- Carries the fixed contact of a 24 kV switch pole on an insulating post, closes the lower end of the pole's tube and leads hot gas away.
- Datum: the tube's lower rim on the pole's axis, depths downwards. The tube is 50 mm across, has a 44 mm bore and is bonded on. In the three poles with a steel ring, the floor of a resin arc chamber takes its place, with the same bore and at the same height.
- The contact is 27 mm across. Its foot, 24.06 mm across, is pressed in; its shoulder rests at 24 mm and its end face lies at 32 mm. A copper bar is bolted to that end face and must touch nothing else.
- The post's face is 31.5 mm in front of the axis. One M10 screw enters it from behind, at a depth of 11 mm.
- In three of nine poles a steel ring, 34.06 mm across, is pressed into the top 6 mm and carries arc current.
- Phases stand side by side at 107 mm, with 45 mm of gas between them. Gas must leave to the rear.
- 9,000 a year.

The contact fills the middle, so the post's screw has to pass beside it. This gives the block its shape: a round pot with an ear on one side, and an 11 mm hole 24 mm off the axis.

I forge it in aluminium 6061. The quantity pays for a small die, and the forging brings rounded outer edges, which the voltage needs. The front, the rear and the tube's seat are machined, though, which alone would leave the outer edges of these three faces sharp. So they are rounded to 2 mm. The pot's flank runs out straight to front and rear, at 45 degrees, so that the rounds meet cleanly at the corners. Behind the spigot, where the seat would be only 0.6 mm wide, the round runs into the spigot's wall and leaves no edge; over 16 mm the tube's rim has no seat there. The bonding resin must fill the gap that the rounds leave under the tube's rim. The head of the post's screw, 17.5 mm across, still stands over flat metal; its washer, 23 mm across, overhangs the rounds by up to 2.5 mm. Silver plating gives the arc current a sound path from the steel ring.

Spigot, pocket and contact seat are machined in one set-up, so that the contact stands true to the tube. The pocket is 34 mm wide. It takes the steel ring and leaves 3.5 mm round the contact for gas, which goes out through an 18 mm hole in the rear wall, away from the other phases.

The floor is 6.5 mm thick and ends at 30.5 mm. The contact's foot thus stands 1.5 mm proud, and the copper bar is clamped to copper alone. At 61.3 mm overall width, 45.7 mm of gas remain to the next holder.

The model, in build123d:

```python
"""Tulip holder. Carries the fixed contact on the post, and turns the exhaust to the rear, away from the other phases. z = 0 is the tube's seat; z points down and y forward."""

import math
from build123d import *

DOWN = (0, 0, -1)
UP = (0, 0, 1)
CUT = Mode.SUBTRACT
CLEAR = {3: 3.4, 4: 4.5, 6: 6.6, 8: 9, 10: 11, 12: 13.5}
TUBE_D, TUBE_BORE, TUBE_FOOT = 50, 44, 564
FOOT_Z = 532
POST_Z = 553
SPIGOT_TOP = 570
TULIP_FOOT = (24, 8)
HOLDER_FRONT = 31.5
HOLDER_BACK = 22.5
HOLDER_H = 30.5
HOLDER_BORE = 34
EXHAUST_D = 18
EXHAUST_AT = 13
POST_DX = 24
EDGE_R = 2


def outline(corners):
    """A sketch through corners (a, b) or (a, b, radius)."""
    points, runs = [Vector(*c[:2]) for c in corners], []
    for k, corner in enumerate(corners):
        here = points[k]
        if len(corner) < 3 or not corner[2]:
            runs.append([here])
            continue
        back, on = (points[k - 1] - here).normalized(), (points[(k + 1) % len(points)] - here).normalized()
        half, radius = math.acos(back.dot(on)) / 2, corner[2]
        reach = radius / math.tan(half)
        runs.append([here + back * reach, here + (back + on).normalized() * (radius / math.sin(half) - radius), here + on * reach])
    with BuildSketch(mode=Mode.PRIVATE) as sketch:
        with BuildLine():
            for run, after in zip(runs, runs[1:] + runs[:1]):
                if len(run) == 3:
                    ThreePointArc(*run)
                Line(run[-1], after[0])
        make_face()
    return sketch.sketch


def block(x0, x1, y0, y1, z0, z1, mode=Mode.ADD):
    with Locations(((x0 + x1) / 2, (y0 + y1) / 2, (z0 + z1) / 2)):
        Box(abs(x1 - x0), abs(y1 - y0), abs(z1 - z0), mode=mode)


def drill(d, axis, spots, start, end, mode=CUT):
    """Holes along "x", "y" or "z" from start to end; spots give the two other coordinates."""
    k = "xyz".index(axis)
    with Locations(*[(*spot[:k], (start + end) / 2, *spot[k:]) for spot in spots]):
        Cylinder(d / 2, abs(end - start), rotation=((0, 90, 0), (90, 0, 0), (0, 0, 0))[k], mode=mode)


def spun(profile, mode=Mode.ADD):
    """Revolves corners (radius, z) about z."""
    revolve(Plane.XZ * outline(profile), Axis.Z, mode=mode)


def turned(start, steps, bore=0, edge=0.5):
    """A stepped round along z with chamfered ends; each step is (diameter, the z at which it ends)."""
    profile, z = [], start
    for d, end in steps:
        profile += [(d / 2, z), (d / 2, end)]
        z = end
    first, last = profile[0][0], profile[-1][0]
    if edge:
        profile = [(first - edge, start), (first, start + edge), *profile[1:-1], (last, z - edge), (last - edge, z)]
    spun([(bore / 2, start), *profile, (bore / 2, z)])


CENTRE = [(0, 0)]


def forged_block(corners, high, stock):
    """As forged, with draft; stock, if any, is added at negative z. The edges are rounded once front and rear are cut."""
    with BuildPart(mode=Mode.PRIVATE) as part:
        plan = outline(corners)
        extrude(plan, high, dir=UP, taper=3)
        if stock:
            extrude(plan, stock, dir=DOWN, taper=3)
    return part.part


HOLDER_FLOOR, HOLDER_SPIGOT = TUBE_FOOT - FOOT_Z - TULIP_FOOT[1], SPIGOT_TOP - TUBE_FOOT


def tulip_holder_body(stock=0):
    side, ear, front, back = -TUBE_D / 2, POST_DX + 12.5, HOLDER_FRONT + 3.5, -HOLDER_BACK - 3.5
    # The pot's flank runs out straight, so that front and rear cut it in straight edges
    return forged_block([(side, back + 13, 22), (side + 13, back, 3), (ear, back, 3), (ear, front, 3), (side + 17.5, front, 3), (side, front - 17.5, 30)], HOLDER_H, stock)


body = tulip_holder_body()
with BuildPart() as part:
    add(body)
    for y, way in ((HOLDER_FRONT, 1), (-HOLDER_BACK, -1)):
        block(-TUBE_D, TUBE_D, y, y + way * 10, 0, HOLDER_H, CUT)
    # Rounds for the voltage: all edges but the smooth joints within the flank
    fillet([edge for edge in part.edges() if not (1 < edge.center().Z < HOLDER_H - 1 and 1 - HOLDER_BACK < edge.center().Y < HOLDER_FRONT - 1)], EDGE_R)
    turned(-HOLDER_SPIGOT, [(TUBE_BORE - 0.2, EDGE_R + 1)])  # its wall runs down into the rear round
    drill(HOLDER_BORE, "z", CENTRE, -HOLDER_SPIGOT, HOLDER_FLOOR)
    drill(TULIP_FOOT[0], "z", CENTRE, HOLDER_FLOOR, HOLDER_H)
    drill(EXHAUST_D, "y", [(0, EXHAUST_AT)], -HOLDER_BACK, 0)
    drill(CLEAR[10], "y", [(POST_DX, TUBE_FOOT - POST_Z)], -HOLDER_BACK, HOLDER_FRONT)

result = part.part
```
